An adjuster is wanted for the relief valve of a hydraulic jack. It loads a coil spring, 9 mm outside and 22 mm free, with a rate of 30 N/mm, which holds a ball on a 1.5 mm seat. Depths are from the face of the port. The port has a 12.5 mm bore 6.5 mm deep, then an M12 × 1 thread to 16 mm. The spring's far end is at 29 mm, and at the right setting of 135 N its near end is at 11.5 mm. Between spring and ball sits a poppet, whose 5.3 mm stem stands inside the spring and ends at 13.5 mm while the ball is seated. The ball needs some lift left at every setting, so the adjuster must not be able to reach that stem or clamp the spring solid. It has to keep tank oil in and take a snap-on cover, with up to 8 mm of room outside the port. It is set once, at the factory. 50,000 a year.

The force is only 135 N, so strength decides nothing and quick turning does. I use free-cutting steel, 11SMnPb30, on an automatic lathe, with a milled slot and zinc plating for the exposed end.

The threaded end stops at 11.5 mm, where it gives the spring its set length of 17.5 mm. The 12.4 mm head enters the port's bore and carries an O-ring groove there. Its shoulder is at 5.2 mm and the bore's floor at 6.5 mm, so the screw can go in only 1.3 mm further. That adds 39 N and raises the opening pressure from 76 to about 98 MPa, but never closes the spring up. The screw's end is then at 12.8 mm, 0.7 mm short of the poppet's stem, so the ball can still lift by that much.

The head stands 6 mm out of the port, with a groove 2 mm wide for the cover to snap into. The slot is 1.6 mm wide and 1.5 mm deep, enough for a single setting.

The model, in FreeCAD:

```python
"""Overload screw."""

import FreeCAD as App
import Part
from FreeCAD import Vector

OVERLOAD_BORE = (12.5, 6.5)
OVERLOAD_M = (12, 1)
OVERLOAD_GLAND = (10.1, 2, 4)
OVERLOAD_OUT, OVERLOAD_THREAD, SLOT_W, SLOT_H = 6, (5.2, 11.5), 1.587, 1.5  # a 1/16 in slot
BEAD_D, BEAD_GROOVE = 11.6, (-4, -2)  # the cap's bead snaps into the screw's head


def section(*points):
    """Half the section of a round piece, from (diameter, z) points."""
    corners = [Vector(d / 2, 0, z) for d, z in points]
    return Part.Face(Part.makePolygon(corners + corners[:1]))


def groove(d, start, end, outer=100):
    return section((d, start), (outer, start), (outer, end), (d, end))


d, head, (start, end) = OVERLOAD_M[0], OVERLOAD_BORE[0] - 0.1, OVERLOAD_THREAD
screw = section(
    (0, -OVERLOAD_OUT),
    (head - 1, -OVERLOAD_OUT),
    (head, 0.5 - OVERLOAD_OUT),
    (head, start),
    (d, start),
    (d, end - 0.8),
    (d - 1.6, end),
    (0, end),
).revolve(Vector(0, 0, 0), Vector(0, 0, 1), 360)
for ring in (groove(BEAD_D, *BEAD_GROOVE), groove(*OVERLOAD_GLAND), groove(d - 2, start, start + 1.5)):
    screw = screw.cut(ring.revolve(Vector(0, 0, 0), Vector(0, 0, 1), 360))

slot = Part.makeBox(2 * d, SLOT_W, SLOT_H, Vector(-d, -SLOT_W / 2, -OVERLOAD_OUT))

result = screw.cut(slot).removeSplitter()
Part.show(result)
```
